- Hub for a moulded ABS fine-focus knob. A microscope has two, one at each end of the fine shaft: 4,000 a year.
- Knob: a reamed bore of 8.92 mm, 7.1 mm deep. A 3.2 mm access hole runs in from its rim, 3.5 mm from the bore's mouth.
- Shaft: steel, 2.47 mm across and plain. It passes right through the hub.
- The hub's inner face, level with the bore's mouth, runs against a washer: a spring washer 8 mm across with 2 N on one side of the microscope, a flat one 6 mm across on the other.
- At assembly the knob is slid along the shaft to set that spring, then fixed. It must come off again for repair.
- Torque: up to 30 N mm, an estimate still to be tested.
- Temperature 5 to 40 °C.

A plain shaft, a position set at assembly and a knob that comes off again call for a set screw. ABS would creep under its pressure and its thread would wear, so the screw goes in a metal hub. Brass C360 turns, knurls and taps easily.

- **Outside:** 9 mm over the knurl, 0.08 mm more than the knob's bore, so it presses in and the ridges carry the torque.
- **Bore:** 2.5 mm. With 0.03 mm of play it slides along the shaft for setting, yet keeps the knob true.
- **Thread:** one M3 hole across the middle of the length, in line with the knob's access hole. The wall is (9 − 2.5) / 2 = 3.25 mm, or 6.5 turns of thread.
- **Length:** 7 mm, which fits the reamed depth. The flat inner end covers the whole 8 mm washer, so the spring rubs on brass and not on the knob.

The model, in FreeCAD:

```python
"""Fine insert."""

import FreeCAD as App
import Part
from FreeCAD import Vector

LEFT = Vector(0, 1, 0)

OUTSIDE, BORE, HEIGHT = 9, 2.5, 7  # knurled brass hub
FINE_SCREW_Z = 3.5  # a set screw holds each fine knob, so that its drag can be set and the drive opened
SCREW_D, SCREW_PITCH, SCREW_DEPTH = 3, 0.5, 4
CLEAR = 1  # the screw hole's tools start this far outside the hub

hub = Part.makeCylinder(OUTSIDE / 2, HEIGHT).cut(Part.makeCylinder(BORE / 2, HEIGHT))

# Tapped hole, with its core drilled 2.5 pitches deeper than the thread
start = Vector(0, -OUTSIDE / 2 - CLEAR, FINE_SCREW_Z)
thread = Part.makeCylinder(SCREW_D / 2, SCREW_DEPTH + CLEAR, start, LEFT)
core = Part.makeCylinder((SCREW_D - SCREW_PITCH) / 2, SCREW_DEPTH + 2.5 * SCREW_PITCH + CLEAR, start, LEFT)

result = hub.cut(thread.fuse(core).removeSplitter())
Part.show(result)
```
